- Closes the front or the rear of a valve skid's welded frame; one part must serve both ends.
- Datum: floor under the frame's middle, x across, y along. The frame measures 1560 x 1890 mm outside, with its top at z = 500.
- Side rails: 60 mm square tube with 3 mm walls, their ends cut at 45 degrees.
- Legs: 60 mm square, centred on x = ±750, y = ±915, tops at z = 440.
- On the front rail: 25 mm posts at x = ±150 and ±450 with 362 N each, an air header's post at x = 0 with at most 100 N, and a light sign at x = 662.
- On its inner face: two drip tray tabs at x = ±667, 110 N each.
- On the rear rail: two light stays, and a post over each leg.
- Splashed with product and cleaning liquid, so no tube end may stay open.
- 80 a year.

The rail has to fill the corner between two mitred side rails and carry the front posts over a 1500 mm span between leg centres.

- **Stock:** 60 x 60 x 3 square tube in 304, sawn, then bead-blasted and passivated. It has the side rails' section, so the welds join equal walls and the top is flush at 500 mm.
- **Ends:** both are mitred at 45 degrees, 1560 mm on the outer side and 1440 mm on the inner. The mitres close all four tube ends without caps.
- **Strength:** the posts give 724 N x 750 mm - 362 N x 600 mm = 0.33 kN m, the header's post 0.04 and the tabs 0.01. Over a section modulus of about 12,000 mm³ that is 31 MPa. A thinner wall would carry it; the match at the corners decides.
- **No holes:** posts, tabs and stays are all welded to plain faces, so nothing opens the tube to water.

The model, in build123d:

```python
"""End rail. Along x, mitred at both ends, the long side toward -y.

The origin is the middle of the tube: x = 0, y = -915, z = 470 in the frame for the front rail.
The rear rail stands at y = 915, turned by 180 degrees about z.
"""

from build123d import *

FRAME_W = 1560
RAIL, RAIL_WALL = 60, 3


def section(*corners, plane=Plane.XZ):
    """A closed outline; a corner with a third number is reached by an arc of that radius."""
    with BuildSketch(plane) as sketch:
        with BuildLine():
            for start, end in zip(corners, corners[1:] + corners[:1]):
                if len(end) == 3:
                    RadiusArc(start[:2], end[:2], end[2])
                else:
                    Line(start[:2], end)
        make_face()
    return sketch.sketch


def square_tube(side, wall, plane=Plane.XY):
    with BuildSketch(plane) as sketch:
        RectangleRounded(side, side, wall + 1)
        RectangleRounded(side - 2 * wall, side - 2 * wall, 1, mode=Mode.SUBTRACT)
    return sketch.sketch


length = FRAME_W
side = RAIL
wall = RAIL_WALL

with BuildPart() as rail:
    extrude(square_tube(side, wall, Plane.YZ), length / 2, both=True)
    long, short = length / 2, length / 2 - side
    mitres = section((-long, -side / 2), (long, -side / 2), (short, side / 2), (-short, side / 2), plane=Plane.XY)
    extrude(mitres, side, both=True, mode=Mode.INTERSECT)

result = rail.part
```
